A motor-driven lid rolls along two rails on a station's roof. At each rail end something must stop it if the limit switch fails.

Datum: middle of the rail's width, top of the rail; x outward, z up.
- The rail is an open box tube, x = ±15, z = -80 to 0. Rain should stay out of it.
- A channel bracket under the rail offers an end face flush with the rail's end, x = 5 to 45, z = -212 to -80, with 9 mm holes at x = 28, z = -180 and -102.
- A rubber buffer with an M8 stud must stand at x = 0, z = 90.
- Nothing may reach beyond x = 50.
- Push on one buffer: up to 830 N along the rail.
- The lid's carriage is rolled on over the rail end, so the part must come off.
- Outdoors. 40 a year, for left and right ends.

One flat plate can do three jobs: hold the buffer, close the rail and bolt to the bracket. Being flat, it turns over to suit left and right, so all 40 are the same piece. It is laser-cut S235, drilled, tapped and powder coated.

The outline starts on the bracket's face, widens to x = -20 over the rail's end and narrows to 40 mm at the top. Two 9 mm holes take M8 screws, and the buffer's M8 thread goes right through, so it can be used from either side.

The buffer pushes 192 mm above the upper screw: 830 x 192 = 159 N m. There the plate is about 60 mm wide, less a 9 mm hole. At 15 mm thickness the stress is 159,000 / (51 x 15² / 6) = 83 N/mm². The thickness also gives the stud's thread nearly two diameters of length.

CAD program (CadQuery, mm):

```python
"""End stop. x runs outward from the rail's middle, y is the height over the ground; the rail's top, the brief's z = 0, lies at y = 3370."""

import cadquery as cq

WIDTH = 2438
FACE_X = WIDTH / 2 - 4
TRACK_X, RAIL, RAIL_TOP = 1170, (30, 80, 3), 3370
LOW_BAR_Z = 3460
STOP_T = 15
STOP_SCREWS_Z = (3190, 3268)
STOP_SCREW_X = TRACK_X + 28

RAIL_BOTTOM = RAIL_TOP - RAIL[1]

edge = FACE_X - TRACK_X
outline = [(5, STOP_SCREWS_Z[0] - 20), (edge, STOP_SCREWS_Z[0] - 20), (edge, RAIL_TOP), (20, LOW_BAR_Z + 20), (-20, LOW_BAR_Z + 20), (-20, RAIL_BOTTOM)]

result = (
    cq.Workplane("XY")
    .polyline(outline)
    .close()
    .extrude(STOP_T)
    .edges("|Z")
    .fillet(5)
    .faces(">Z")
    .workplane(origin=(0, 0, STOP_T))
    .pushPoints([(STOP_SCREW_X - TRACK_X, z) for z in STOP_SCREWS_Z])
    .hole(9)
    .faces(">Z")
    .workplane(origin=(0, 0, STOP_T))
    .pushPoints([(0, LOW_BAR_Z)])
    .hole(8)
)
```
